One pin design has two jobs in a plug-in module: pivot of a hand lever, and stop in that lever's curved slot. Heights are from the underside of the steel plate that holds it.

The plate is 1.52 mm thick, with a 5.1 mm hole and a 90° countersink, 0.7 deep, in its underside. Nothing may stand out below. The lever on top is 1.9 thick, bored 6.35; its slot is 6.75 wide. At the pivot a wave washer lies on the lever: bore 6.4, outside 12, strip 0.3 thick, free height 1.0. It must stay sprung without going solid, within 0.15 mm of tolerance. A circuit board lies at 5.0 mm.

The lever pushes sideways with up to 600 N and turns on the pin at each exchange. Indoor air. Four go into each module, so 80,000 a year.

At 80,000 a year this is a cold-headed part: soft C10C steel, zinc-plated, with a tail that is spun into the plate's countersink and ends flush.

The tail is 5 mm thick and sees 600 / 19.6 = 31 MPa in shear, so soft steel is enough. Above it a 6.2 mm shoulder sits on the plate and gives the lever 0.15 mm of play.

The shoulder is 2.5 mm long: 1.9 for the lever and 0.6 for the washer. With the tolerance, the washer works between 0.45 and 0.75 mm, always over its solid 0.3 and under its free 1.0.

The head is 10 mm across, so it overlaps the slot by 1.6 mm on each side and serves the stop as well as the pivot. It is only 0.6 mm thick, because its top at 4.62 mm must pass under the board. That leaves 0.38 mm.

The part in OpenSCAD (millimetres):

```openscad
// Lever rivet.

$fn = 96;

TRAY_T = 1.52;
SINK_DEEP = 0.7;
LEVER_T = 1.9;
SHOULDER_D = 6.2;
TAIL_D = 5;
WASHER_GAP = 0.6;
RIVET_HEAD = [10, 0.6];

RIVET_NECK = TRAY_T + LEVER_T + WASHER_GAP;
RIVET_R = RIVET_HEAD[0] / 2;
RIVET_TOP = RIVET_NECK + RIVET_HEAD[1];
RIVET_BODY = [
    [TAIL_D / 2, TRAY_T],
    [SHOULDER_D / 2, TRAY_T],
    [SHOULDER_D / 2, RIVET_NECK],
    [RIVET_R, RIVET_NECK],
    [RIVET_R, RIVET_TOP - 0.3],
    [RIVET_R - 0.3, RIVET_TOP],
    [0, RIVET_TOP]
];

// A round solid about z, from the [radius, z] corners of its section.
module turned(points) {
    rotate_extrude()
        polygon(points);
}

turned(concat(
    [[0, 0], [TAIL_D / 2 + SINK_DEEP, 0], [TAIL_D / 2, SINK_DEEP]],
    RIVET_BODY
));
```
